A quadcopter carries each of its four motors on an arm like this. Renters crash often, so it is also the commonest spare. Datum: motor centre, x outward along the arm, sizes in mm.

1. One spare must fit all four corners; left and right are mirror images.
2. The motor, 33 across, fixes with M3 screws on circles of 16 to 19 and needs an 8 hole for its shaft end.
3. The inner end is gripped between two flat plates by M3 screws at (-116.7, -7.6) and (-115.0, 5.1). The upper plate's edge crosses the arm at x = -107.
4. The opposite arm begins at the craft's centre line, which runs at 56° to this arm and 111.5 from the motor centre.
5. Thrust is 24 N upward. The motor may rise 2 mm by bending of the arm.
6. Motor leads lie along it and must not chafe.
7. Make 12,000 a year.

Stiffness decides the section. I rout the arm from 5 mm woven carbon plate with fibres along its length, at 60 GPa. The shank tapers from 12 to 10.5 mm as the moment falls. At the grip edge the stress is 24 x 107 / 50 = 51 MPa, and the motor rises about 1.4 mm. A 4 mm plate would let it rise 2.7 mm.

The piece is flat with the same 0.3 mm chamfer on both faces, so turning it over makes the other hand, and leads meet no sharp outer edge either way.

At the root the outline widens round both screws, so the section through the holes is no weaker than the shank. The end stops 0.15 mm short of the centre line.

Four radial slots, 3.2 mm wide, cover the screw circles round an 8 mm bore. The pad runs out to a point some 12 mm beyond the motor, which meets obstacles before the motor does; a window lightens it.

The part in CadQuery (millimetres):

```python
"""Arm. One arm serves all four corners: two are turned over."""

import math

import cadquery as cq

ARM_T = 5
EDGE = 0.3  # chamfer round the outline, on both faces
PLAY = 0.3  # between routed edges that must not bind
MOTOR_X, MOTOR_Y = 193 / 2, 223 / 2
ARM_ANGLE = 56
ROOT_POST = (37.5, 10.5)
ROOT_NUT = (28, 19)
M3_HOLE = 3.2
MOTOR_PCD, MOTOR_BORE = (16, 19), 8
ROOT_IN, ROOT_OUT = 32, 40
ROOT_GAP = PLAY  # between the two roots of a pair, on the centre line
ROOT_EAR = [(ROOT_IN, 5, 6), (23.5, 17, 4), (24.5, 23.5, 3)]
ROOT_HEEL = [(42.5, 12, 3), (ROOT_OUT, 5, 4)]
SHANK_ROOT_W, SHANK_TIP_W, EAR_NECK_X, HEEL_NECK_X = 12, 10.5, -108.5, -111
LOBE = [(2, 9, 2), (4, 11, 2), (9, 12, 1.5)]
MOTOR_PAD_HALF = [(-16, SHANK_TIP_W / 2, 14), (-11, 9, 3), *[(-x, y, r) for x, y, r in LOBE[::-1]], *LOBE, (11, 9.5, 1.5), (20, 7.5, 25), (27, 3, 5), (29, 0, 2.5)]
TIP_WINDOW_HALF = [(9, 0, 1.3), (13.5, 4, 1.3), (23.5, 0, 1.3)]


def flipped(corners, x=1, y=1):
    return [(x * u, y * v, r) for u, v, r in corners]


def whole(half):
    """Both sides of an outline; a point on the centre line with no radius only marks where a straight edge crosses it."""
    return [c for c in half if c[1] or c[2]] + [c for c in flipped(half, y=-1)[::-1] if c[1]]


def profile(corners):
    """An outline with rounded corners."""
    points = [cq.Vector(x, y) for x, y, _ in corners]
    outline = cq.Workplane("XY")
    for i, (_, _, r) in enumerate(corners):
        p = points[i]
        back = (points[i - 1] - p).normalized()
        ahead = (points[(i + 1) % len(points)] - p).normalized()
        half_angle = back.getAngle(ahead) / 2
        reach = r / math.tan(half_angle)
        start, end = p + back * reach, p + ahead * reach
        middle = p + (back + ahead).normalized() * (r / math.sin(half_angle) - r)
        outline = outline.lineTo(start.x, start.y) if i else outline.moveTo(start.x, start.y)
        outline = outline.threePointArc((middle.x, middle.y), (end.x, end.y))
    return outline.close()


def on_arm(x, y, *rest):
    """A place on the frame's rear right quarter, in the arm's own coordinates."""
    dx, dy = x - MOTOR_X, y - MOTOR_Y
    c, s = math.cos(math.radians(ARM_ANGLE)), math.sin(math.radians(ARM_ANGLE))
    return (dx * c + dy * s, dy * c - dx * s, *rest)


ARM_HOLES = [on_arm(*ROOT_POST), on_arm(*ROOT_NUT)]
ARM_OUTLINE = [
    (EAR_NECK_X, SHANK_ROOT_W / 2, 1.5), *whole(MOTOR_PAD_HALF), (HEEL_NECK_X, -SHANK_ROOT_W / 2, 1.5),
    *[on_arm(*c) for c in [*ROOT_HEEL, (ROOT_OUT, ROOT_GAP / 2, 0.5), (ROOT_IN, ROOT_GAP / 2, 0.5), *ROOT_EAR]]]

arm = (
    profile(ARM_OUTLINE).extrude(ARM_T)
    .faces("|Z").edges().chamfer(EDGE)
    .cut(profile(whole(TIP_WINDOW_HALF)).extrude(ARM_T))
)
holes = (
    cq.Workplane("XY")
    .circle(MOTOR_BORE / 2)
    .polarArray(sum(MOTOR_PCD) / 4, 45, 360, 4)
    .slot2D((MOTOR_PCD[1] - MOTOR_PCD[0]) / 2 + M3_HOLE, M3_HOLE)
    .pushPoints(ARM_HOLES)
    .circle(M3_HOLE / 2)
    .extrude(ARM_T)
)

result = arm.cut(holes)
```
